A folding drone arm is locked by an 8 mm swing bolt, and we need the hand lever that tightens it: 1,200 a year. The lever turns on a cross pin 14 mm across and 20 mm long, through which the bolt is screwed, to end 11 mm beyond the pin's axis. Measure from that pin's axis, with x outward along the bolt. Toward the hinge lies a 21 mm steel washer on disc springs. Shut, its face must be held at x = -18.5, with 1.0 to 1.45 kN; the springs need 3 mm of travel to come free. The lever then lies along x. At x = 34 a ledge stops it 4 mm above the axis, and a catch closes 4.3 mm below it. A 6 x 3 mm magnet there faces a switch in the ledge. The shut lever must not creep open. It opens by about 95° and must then stop by itself. A palm pushes with about 70 N, outdoors and with grease.

I make lever and cam one piece. The cam has a 14 mm radius, with its centre 4.5 mm off the pin. Opening by 95° lets the washer back by 4.5 x (cos 6° - cos 89°) = 4.4 mm, more than the 3 mm the springs need. Shut, the cam has gone 6° past centre, so the springs press the lever against its ledge.

A slot 9.4 mm wide lets the bolt pass as the lever turns. A flat land at the slot's edge meets the bolt at 95° and is the open stop.

The handle is 8 mm thick, to fit between ledge and catch, and 20 mm wide like the pin. Its tip is rounded about a point 70 mm out. Where the handle meets the slot, 70 N x 47 mm gives about 20 MPa.

It is milled from 7075-T6. The cam rubs on steel at every closing, so the lever is anodised and greased. The magnet is glued into a blind hole 3.2 mm deep, just below the surface.

CAD program (build123d, mm):

```python
"""Latch lever. Eccentric lever about z; its slot's floor clears the bolt's end, and a land at the floor's edge is the open stop."""

import math
from collections import namedtuple
from build123d import *

PIN_WASHER = (8.4, 21, 4)
BOND = 0.1
BOLT_D = 8
BOLT_SLOT = 9.4
LUG_END = 14
STACK_L = 9.4
CAM_R, CAM_THROW, PAST_CENTRE, LEVER_OPEN = 14, 4.5, 6, 95
LEVER_H, LEVER_L, LEVER_NECK, LEVER_T, LEVER_WEB, LEVER_SKEW = 20, 70, 22, 8, 11, 55
KEEPER_X = 84
MAGNET = (6, 3)
TRUNNION_D = 14
TRUNNION_X = LUG_END + 2 * PIN_WASHER[2] + STACK_L + CAM_R + CAM_THROW * math.cos(math.radians(PAST_CENTRE))
PITCH = {3: 0.5, 4: 0.7, 5: 0.8, 6: 1, 8: 1.25, 10: 1.5, 16: 1}
Y = Vector(0, 1, 0)
Z = Vector(0, 0, 1)


def sin(angle):
    return math.sin(math.radians(angle))


def cos(angle):
    return math.cos(math.radians(angle))


def rounded_path(corners, closed):
    """Lines through (point, radius) corners, each rounded by its radius."""
    marks = []
    for k, (p, r) in enumerate(corners):
        if not r or not closed and k in (0, len(corners) - 1):
            marks.append([p])
            continue
        a, b = (corners[k - 1][0] - p).normalized(), (corners[(k + 1) % len(corners)][0] - p).normalized()
        half = a.get_angle(b) / 2
        marks.append([p + a * r * cos(half) / sin(half), p + (a + b).normalized() * (r / sin(half) - r), p + b * r * cos(half) / sin(half)])
    edges = []
    for k, mark in enumerate(marks):
        if len(mark) == 3:
            edges.append(Edge.make_three_point_arc(*mark))
        following = marks[(k + 1) % len(marks)][0]
        if (closed or k < len(marks) - 1) and (following - mark[-1]).length > 1e-6:
            edges.append(Edge.make_line(mark[-1], following))
    return Wire(edges)


def upward(wire):
    face = Face(wire)
    return face if face.normal_at().Z > 0 else -face


def outline(corners):
    """A face from (x, y, corner radius)."""
    return upward(rounded_path([(Vector(x, y), r) for x, y, r in corners], True))


def belt(circles):
    """The face inside a belt round (x, y, radius) circles, listed anticlockwise."""
    normals = [math.degrees(math.atan2(b[1] - a[1], b[0] - a[0]) - math.acos((a[2] - b[2]) / math.dist(a[:2], b[:2])))
               for a, b in zip(circles, circles[1:] + circles[:1])]
    on = lambda c, angle: Vector(c[0] + c[2] * cos(angle), c[1] + c[2] * sin(angle))
    edges = []
    for k, c in enumerate(circles):
        if c[2]:
            edges.append(Edge.make_three_point_arc(on(c, normals[k - 1]), on(c, normals[k - 1] + (normals[k] - normals[k - 1]) % 360 / 2), on(c, normals[k])))
        edges.append(Edge.make_line(on(c, normals[k]), on(circles[(k + 1) % len(circles)], normals[k])))
    return upward(Wire(edges))


def pad(face, plane, amount, mode=Mode.ADD):
    """Extrudes a flat face from a plane into the part that is being built."""
    extrude(plane * face, amount, dir=plane.z_dir, mode=mode)


def panel(xs, ys, r):
    return outline([(x, y, r) for x, y in ((xs[0], ys[0]), (xs[1], ys[0]), (xs[1], ys[1]), (xs[0], ys[1]))])


Bore = namedtuple("Bore", "at along d depth kind", defaults=["plain"])  # kind: plain, sunk (countersunk 1 deep), ream, tap (through) or blind tap


def drill(bores):
    """Cuts holes; a blind tapped one is drilled three pitches past its thread."""
    cutters = []
    for b in bores:
        at, along = Vector(b.at), Vector(b.along).normalized()
        cutters.append(Solid.make_cylinder(b.d / 2, b.depth + 1, Plane(at - along, z_dir=along)))
        if b.kind == "blind tap":
            cutters[-1] = cutters[-1].fuse(Solid.make_cylinder((b.d - PITCH[b.d]) / 2, b.depth + 3 * PITCH[b.d], Plane(at, z_dir=along)))
        if b.kind == "sunk":
            cutters[-1] = cutters[-1].fuse(Solid.make_cone(b.d / 2 + 1, b.d / 2 - 1, 2, Plane(at, z_dir=along)))
    add(cutters, mode=Mode.SUBTRACT)


LEVER_BORE = Bore((0, 0, LEVER_H / 2), -Z, TRUNNION_D, LEVER_H, "ream")
MAGNET_BORE = Bore((KEEPER_X - TRUNNION_X, LEVER_T / 2, 0), -Y, MAGNET[0] + BOND, MAGNET[1] + 0.2)
LEVER_FLOORS = ((-LEVER_SKEW, LEVER_WEB), (LEVER_OPEN - 90, BOLT_D / 2))  # the slot's floor and the land: direction, and distance from the bore


def lever_plan():
    cam, r = (-CAM_THROW * cos(PAST_CENTRE), -CAM_THROW * sin(PAST_CENTRE), CAM_R), LEVER_T / 2
    neck, tip = ((x, 0, r) for x in (LEVER_NECK, LEVER_L))
    with BuildSketch() as plan:
        add(belt([cam, neck]))
        add(belt([neck, tip]))
        fillet([v for v in plan.vertices() if abs(v.X - LEVER_NECK) < r and abs(abs(v.Y) - r) < 0.001], LEVER_T)
    return plan.sketch.face()


with BuildPart() as part:
    pad(lever_plan(), Plane.XY.offset(-LEVER_H / 2), LEVER_H)
    for angle, reach in LEVER_FLOORS:
        pad(Rot(0, 0, angle) * panel((-30, reach), (-30, 60), 0), Plane.XY.offset(-BOLT_SLOT / 2), BOLT_SLOT, Mode.SUBTRACT)
    drill([LEVER_BORE, MAGNET_BORE])

result = part.part
```
